When a storage drawer is open, a technician finds a drive by the two small labels on its front end. They are the same size and carry different print.

- Each shows one line of text or code, up to 27 × 3 mm.
- The surface is a painted aluminium wall with 1.5° of draft. Its free band is 10 mm high, between the casting's parting line and a steel foil above.
- The two centres are 37.1 mm apart on one level, and the labels must not touch.
- The label may add no more than 0.15 mm to the drive's length.
- Air at 5 to 60 °C blows along the drive from this end.
- 400,000 a year, two to a drive.

A printed area of 27 × 3 mm leads to a label of 30.5 × 4.4 mm, with a margin of at least 0.65 mm round the print. Two of them at 37.1 mm centres leave 6.6 mm between their ends. In a band 10 mm high, each keeps more than 2 mm clear above and below, so placing needs no great care.

The film is PET, 0.1 mm thick with adhesive, which stays inside the length allowed. It is cut on a steel-rule die.

The corner radius of 2.1 mm makes the ends almost full rounds. This end faces the air stream, and a square corner would be the first place to peel.

The part in CadQuery (millimetres):

```python
"""End label."""

import cadquery as cq

FILM_T = 0.1
END_LABEL = (30.5, 4.4)

result = (
    cq.Workplane("XY")
    .box(*END_LABEL, FILM_T, centered=(True, True, False))
    .edges("|Z")
    .fillet(2.1)
)
```
